The lower end of a ceiling fan's motor carries three blades and joins a steel rotor ring to the lower bearing; heights are from the blades' seating plane. The ring, 158.94 mm outside and 152 mm inside, stands at 23 mm and must run true, as the motor's air gap is only 0.6 mm; six M4 screws on a radius of 73.4 mm come down to 17 mm; a 32 mm bearing, 10 mm wide, starts at 5 mm on a wave washer that needs 2 mm and must be free to slide; the fixed 12 mm shaft in it runs on down through the cover; a plastic magnet cage also stands at 23 mm, with pegs down to 20 mm that begin 4.4 mm to either side of two opposite M4 screws; nine M6 blade screws, at (44, ±28) and (62, 0) mm from the axis and repeated every 120°, reach up 9.5 mm. Fixed windings begin at 16.5 mm between radii of 36 and 65 mm, the blades rise to about 7 mm just outside a 159 mm circle, 1.9 N m passes through at 210 rpm, and 30,000 a year are needed.

Bosses, posts and a bearing hub on one thin wall call for a casting: die-cast A380 aluminium with 3 mm walls and draft, painted black.

The bearing pocket and the ring's seat decide the air gap, so both are turned after casting. The seat is a 159 mm bore, 4 mm deep, which leaves the ring 0.06 mm of play. The pocket is 32.02 mm, so the bearing slides and the wave washer can push it.

Nine bosses, 13 mm high, are tapped M6. The screws engage over 9.5 mm, or 1.6 diameters, and the bosses stay 3.5 mm below the windings. Six posts at the wall take the M4 screws with 6 mm of engagement. Ribs join them to the hub.

The side wall stays inside the blades' 159 mm circle and widens to 166 mm only above them, to make the lip round the ring.

CAD program (FreeCAD, mm):

```python
"""Bottom cover."""

import math

import FreeCAD as App
import Part
from FreeCAD import Vector

BLADE_Z = 86
DRAFT, CAST_DRAFT = 1, 3
BLADES = 3
ROOT_T = 19
BLADE_SCREWS = [(44, -28), (62, 0), (44, 28)]
RING_D = 159
RING_Z = 128
ROTOR_Z = BLADE_Z + ROOT_T
ROTOR_D = 166
CAST_WALL = 3
REGISTER = 4
CAST_STOCK = 0.5
TIE_R = 73.4
TIES = 6
TIE_THREAD = 8
BOSS_H = 13
RIB = [(2.6, -1), (2.6, -0.05), (1.4, 0.05, 0.8), (1.2, 4, 0.6)]  # half section of the covers' ribs
LOWER_BEARING = (12, 32, 10)
BOTTOM_COVER = (RING_Z - ROTOR_Z, LOWER_BEARING[1] + 0.02, 16)  # the 6201 slides in a G7 bore

ORIGIN = Vector(0, 0, 0)
X, Y, Z = Vector(1, 0, 0), Vector(0, 1, 0), Vector(0, 0, 1)


def around(count, radius=0, z=0, start=0):
    """Places evenly round the fan's axis, each with its x outward."""
    return [
        App.Placement(ORIGIN, App.Rotation(Z, start + 360 * k / count)) * App.Placement(Vector(radius, 0, z), App.Rotation())
        for k in range(count)
    ]


def placed(shape, places):
    """A copy of the shape at each place."""
    copies = []
    for place in places:
        copy = shape.copy()
        copy.Placement = place * shape.Placement
        copies.append(copy)
    return copies


def lean(height, angle=DRAFT):
    return height * math.tan(math.radians(angle))


def profile(across, *corners):
    """An upright face through corners (u, v), u along across and v along z, rounded where a radius follows."""
    points = [across * corner[0] + Z * corner[1] for corner in corners]
    bends = []
    for k, (u, v, *radius) in enumerate(corners):
        point = points[k]
        if not radius:
            bends.append((point,))
            continue
        r = radius[0]
        back = (points[k - 1] - point).normalize()
        ahead = (points[(k + 1) % len(points)] - point).normalize()
        inward = (back + ahead).normalize()
        half = back.getAngle(ahead) / 2
        reach = r / math.tan(half)
        bends.append((point + back * reach, point + inward * (r / math.sin(half) - r), point + ahead * reach))

    edges = []
    for bend, following in zip(bends, bends[1:] + bends[:1]):
        if len(bend) == 3:
            edges.append(Part.Arc(*bend).toShape())
        edges.append(Part.LineSegment(bend[-1], following[0]).toShape())
    return Part.Face(Part.Wire(edges))


def cover_casting(seat, bore, hub, bosses=()):
    """An end cover as it leaves the die, outer face on z = 0, with stock in the bearing pocket and the ring's seat."""
    t, rim, side, ledge = CAST_WALL, ROTOR_D / 2, RING_D / 2 - CAST_STOCK, seat + CAST_STOCK
    pocket, slope, post = bore / 2 - CAST_STOCK / 2, lean(hub - t, CAST_DRAFT), 4 + lean(seat, CAST_DRAFT / 2)
    section = profile(X, (pocket - 3.5, 0), (side - lean(seat), 0, 2), (side, seat - t, 1), (rim - 0.3, seat - t, 1.5), (rim, seat + REGISTER),
                      (side + 0.2, seat + REGISTER), (side - 0.2, ledge, 0.6), (side - t + 0.4, ledge), (side - t + 0.4 - lean(seat, CAST_DRAFT), t, 1.5),
                      (pocket + t + slope, t, 1.5), (pocket + t, hub), (pocket, hub), (pocket - slope, t + CAST_STOCK, 0.8), (pocket - 3.2, t + CAST_STOCK))
    casting = section.revolve(ORIGIN, Z, 360)

    rib = profile(Y, *RIB, *[(-u, *rest) for u, *rest in RIB[::-1]]).extrude(X * (TIE_R - pocket - 4))
    casting = casting.fuse(placed(rib, around(TIES, pocket + 2, t)))

    # each tie is square toward the wall and round toward the axis
    height = ledge - t + 1
    top = post - lean(height, CAST_DRAFT / 2)
    square = Part.makeWedge(0, 0, -post, -top, 0, post, height, post, top, top).rotated(ORIGIN, X, 90)
    nose = Part.makeCone(post, top, height, ORIGIN, Z, 180).rotated(ORIGIN, Z, 90)
    tie = square.fuse(nose).removeSplitter()
    tie_core = Part.makeCone(1.3 + lean(ledge, CAST_DRAFT / 2), 1.3, ledge)
    casting = casting.fuse(placed(tie, around(TIES, TIE_R, t - 1))).cut(placed(tie_core, around(TIES, TIE_R)))

    if bosses:
        boss = Part.makeCone(6 + lean(BOSS_H, CAST_DRAFT), 6, BOSS_H)
        boss_core = Part.makeCone(1.6, 1.6 + lean(BOSS_H, CAST_DRAFT), BOSS_H)
        casting = casting.fuse(placed(boss, bosses)).cut(placed(boss_core, bosses))
    return casting.removeSplitter()


def cover_cuts(seat, bore, hub):
    pocket = Part.makeCylinder(bore / 2, hub, Vector(0, 0, CAST_WALL))
    lead_in = Part.makeCone(bore / 2, bore / 2 + 1, 1, Vector(0, 0, hub - 0.6))
    ring_seat = Part.makeCylinder(RING_D / 2, REGISTER, Vector(0, 0, seat)).cut(
        Part.makeCylinder(TIE_R - 7, REGISTER, Vector(0, 0, seat))
    )
    return pocket.fuse(lead_in).fuse(ring_seat)


BLADE_PLACES = around(BLADES, start=90)
BLADE_BOSSES = [place * App.Placement(Vector(*hole, 0), App.Rotation()) for place in BLADE_PLACES for hole in BLADE_SCREWS]

seat = BOTTOM_COVER[0]
thread = Part.makeCylinder(4 / 2, TIE_THREAD)
tie_hole = Part.makeCylinder(3.3 / 2, seat + 1, Vector(0, 0, -1))
blade_hole = Part.makeCylinder(6 / 2, seat + 1, Vector(0, 0, -1))

cover = cover_casting(*BOTTOM_COVER, BLADE_BOSSES).cut(cover_cuts(*BOTTOM_COVER))
cover = cover.cut(placed(thread, around(TIES, TIE_R, seat - TIE_THREAD)))
cover = cover.cut(placed(tie_hole, around(TIES, TIE_R, start=-60)[:-1]))  # the tie at 240 degrees keeps its cast core
cover = cover.cut(placed(blade_hole, BLADE_BOSSES))

result = cover.removeSplitter()
Part.show(result)
```
